At each end of a camera quadcopter, two columns hold the roof over the lower deck.
- Clear height between the plates: 44 mm.
- An M3 screw enters each end on the column's axis: 5.5 mm deep from above, and 6.2 or 7 mm deep from below.
- At the nose, the face of an upright plate stands 4 mm from the axis.
- In a 10 g landing, battery and payload press on the roof with 159 N. Let one column be able to take it all.
- The roof comes off for repairs, so the threads see frequent use.
- Damp grass and drizzle.
- 2,400 a year, all alike.

Frequent use of the threads rules out plastic. Aluminium 6061 is light, turns well and resists damp once anodised.

The neighbouring plate allows a radius below 4 mm. A 7 mm round bar leaves 0.5 mm and needs no turning on its outside; the lathe only faces, drills, taps and chamfers it.

A 2.5 mm bore runs right through. It is the tapping size for M3, so one drill serves both ends and takes out weight on the way. Each end is threaded 8 mm deep, 1 mm more than the deepest screw. The mouths are countersunk to 3.5 mm, and the outer edges have 0.3 mm chamfers.

The end face is the smallest section: a ring from 3.5 to 6.4 mm, 22.5 mm2. One post under the whole 159 N sees 7 MPa there.

The part in CadQuery (millimetres):

```python
"""Long post."""

import cadquery as cq

ARM_T = 6
MID_T = 3
POST_D, SHORT_POST = 7, 35
LONG_POST = SHORT_POST + ARM_T + MID_T
POST_TAP, POST_BORE = 8, 2.5


def lathe(profile):
    """The half section (radius, z) of a round piece."""
    return cq.Workplane("XZ").polyline(profile).close()


length = LONG_POST

column = (
    cq.Workplane("XY")
    .circle(POST_D / 2)
    .extrude(length)
    .edges("%CIRCLE")
    .chamfer(0.3)
    .faces(">Z")
    .workplane()
    .hole(POST_BORE)
)
tapped = [(0, 0), (1.75, 0), (1.5, 0.25), (1.5, POST_TAP), (0, POST_TAP)]
column = column.cut(lathe(tapped).revolve(360, (0, 0), (0, 1)))
column = column.cut(lathe([(r, length - z) for r, z in tapped]).revolve(360, (0, 0), (0, 1)))

result = column
```
